- The face of a friendly classroom robot: it should read as an animal's head, and it holds an ultrasonic module.
- Datum: middle of the edge that stands on the foot plate; z up.
- Module, behind the plate: two cans 16 mm across, 26 mm apart at z 18.2, looking through. M1.6 screws on a 41 x 16.5 mm pattern about the same height. A crystal, 10.4 x 3.8 mm, stands out at z 11; four solder joints in a 7.6 mm row at z 26.3.
- Foot plate: 3 mm thick, with a notch 12.4 mm wide. Two M2 screws come up at x ±14.3, 7 mm long above it; nuts 4 mm across flats, 1.6 mm high.
- A 20 N push from the front at z 18.2.
- Up to 55 mm wide and 45 mm high above the foot.
- One per robot, 3,000 a year.

The module's cans already look like eyes, so the outline only has to add ears. They rise to about 37 mm, with rounded tips, at the corners of a 48 mm wide plate. Laser-cut 3 mm acrylic gives that outline for nothing extra, and its gloss suits a face.

The eye holes are 16.4 mm, for 0.4 mm of play. Two rounded windows clear the crystal and the solder joints, so the module lies flat against the back.

A thread tapped into the edge of acrylic would split it. Two T-slots hold steel nuts instead: 4.2 mm wide, so a nut can't turn, and 7.5 mm deep for the screw's end. A tongue 12 mm wide locates the plate in the foot's notch.

The push tips the plate about its back edge, 1.5 mm from the screws: 20 x 18.2 / 1.5 / 2 = 121 N each. The nut's two shoulders in the slot, about 5.0 mm² in all, see 24 MPa. That holds on paper; a knock should be tested.

CAD program (build123d, mm):

```python
"""Face plate, drawn lying on its back: y is the height above the foot, and z runs from the back (0) to the front."""

from functools import cache
from build123d import *

M2_HOLE = 2.2
ACRYLIC_T = 3
FACE_W = 48
FACE_H = 32.5
FACE_R = 1.5
EAR_H, EAR_ROOT, BROW_W, BROW_H = 38, 15, 21, 34
CHIN_W = 12
CHIN_H = 4.4
EYES, EYE_Z, CAN_EYE_D, EYE_PLAY = 26, 18.2, 16, 0.4  # HC-SR04
SONAR_HOLES = (41, 16.5)
MOUTH, MOUTH_Z, PIN_WINDOW, PIN_WINDOW_Z = (11.4, 4.6), 11, (11, 3), 26.3
T_SLOTS, T_SLOT_L, T_NUT, T_NUT_Z = 28.6, 7.5, (4.2, 1.8), 2


@cache
def make_face_plate():
    half = [(CHIN_W / 2, -CHIN_H), (CHIN_W / 2, 0), (FACE_W / 2, 0), (FACE_W / 2, EAR_H), (EAR_ROOT, FACE_H), (BROW_W / 2, FACE_H), (BROW_W / 2, BROW_H)]
    with BuildPart() as plate:
        with BuildSketch() as face:
            Polygon(*half, *[(-x, y) for x, y in half[::-1]], align=None)
            fillet([v for v in face.vertices() if abs(v.X) > EAR_ROOT - 1], FACE_R)
            with Locations((0, EYE_Z)):
                with GridLocations(EYES, 0, 2, 1):
                    Circle((CAN_EYE_D + EYE_PLAY) / 2, mode=Mode.SUBTRACT)
                with GridLocations(*SONAR_HOLES, 2, 2):
                    Circle(M2_HOLE / 2, mode=Mode.SUBTRACT)
            # Windows for the module's crystal and its header's solder joints
            for z, size in ((MOUTH_Z, MOUTH), (PIN_WINDOW_Z, PIN_WINDOW)):
                with Locations((0, z)):
                    SlotOverall(*size, mode=Mode.SUBTRACT)
            # T-slots for two M2 screws and their nuts
            with GridLocations(T_SLOTS, 0, 2, 1):
                Rectangle(M2_HOLE, 2 * T_SLOT_L, mode=Mode.SUBTRACT)
                with Locations((0, T_NUT_Z + T_NUT[1] / 2)):
                    Rectangle(*T_NUT, mode=Mode.SUBTRACT)
        extrude(amount=ACRYLIC_T)
    return plate.part


result = make_face_plate()
```
